The track rollers of a small crawler run between two upright steel walls. Spacer bars between the rollers keep these walls parallel.

Requirements for one bar:
- The walls are 4 mm thick and 128 apart inside. They are painted before assembly, and the bar goes in from below.
- Each wall has an 11 mm hole on the bar's axis, for an M10 × 25 bolt from outside.
- A side thrust of 3 kN on one wall may fall on a single bar.
- Nothing else comes within 30 mm of the axis.
- It must come out with one spanner size, for cleaning.
- Mud, water and spray mix.

Quantity: 1,600 a year.

With 1,600 a year and no welding, machining time matters most. Free-cutting steel 11SMnPb30 suits that: it turns and taps fast, and its poor weldability costs nothing here. Zinc plating protects it.

The bar is 20 mm round, faced to 127.5 mm. That is 0.5 mm less than the room between the walls, so it slides in past the paint, and the bolts then draw the walls onto its ends.

Both ends are tapped M10 for 24 mm. The bolt reaches 21 mm past the wall, so it comes tight on the wall before it meets the end of the thread. Side thrust pulls on one bolt: 3,000 N over 58 mm² is 52 MPa. A 20 mm diameter leaves 5 mm of steel round the thread and a ring-shaped face for the wall to seat on. The ends have a 0.5 mm chamfer.

Two flats are milled at mid-length, where the bar is solid, 16 mm apart and 15 mm long. Were the bar round all over, it might not come out for cleaning: once one bolt is out, the other, if thread lock or rust holds it, turns the bar along with it, and a spanner finds nothing to grip. The 16 mm spanner size of the bolts' heads fits the flats too; they may come out up to 0.2 mm closer together, but no wider. They are worth their short milling cut.

The part in CadQuery (millimetres):

```python
"""Tie bar."""

import cadquery as cq

SIDES = (-1, 1)
CHANNEL_HALF = 68
CHANNEL_T = 4
CHANNEL_IN, AXLE_PLAY = CHANNEL_HALF - CHANNEL_T, 0.25  # the bar slides in between painted walls with this play at each end, which its bolts draw shut
AXLE_END = CHANNEL_IN - AXLE_PLAY
FLATS, FLATS_L = 16, 15  # across the flats, as on the M10 bolts' heads, and along the bar


def turn(profile):
    """Revolves a profile of (radius, z) about z."""
    return cq.Workplane("XZ").polyline(profile).close().revolve(360, (0, 0, 0), (0, 1, 0))


TAP_DEPTH = {10: 24, 12: 26, 16: 30}


def tapped_end(d, z, way):
    """A blind tapped hole on the axis, from the face at z."""
    core, depth = {10: 8.5, 12: 10.2, 16: 14}[d] / 2, TAP_DEPTH[d]
    return turn([(0, z), (d / 2, z), (d / 2, z + way * depth), (core, z + way * depth), (core, z + way * (depth + 6)), (0, z + way * (depth + 6 + 0.36 * core))])


result = cq.Workplane("XY").cylinder(2 * AXLE_END, 10).faces("|Z").edges().chamfer(0.5)
for side in SIDES:
    result = result.cut(tapped_end(10, side * AXLE_END, -side))
    # a spanner holds the bar here while a stuck bolt is undone
    result = result.cut(cq.Workplane("XY").box(10, 20, FLATS_L).translate((side * (FLATS / 2 + 5), 0, 0)))
```
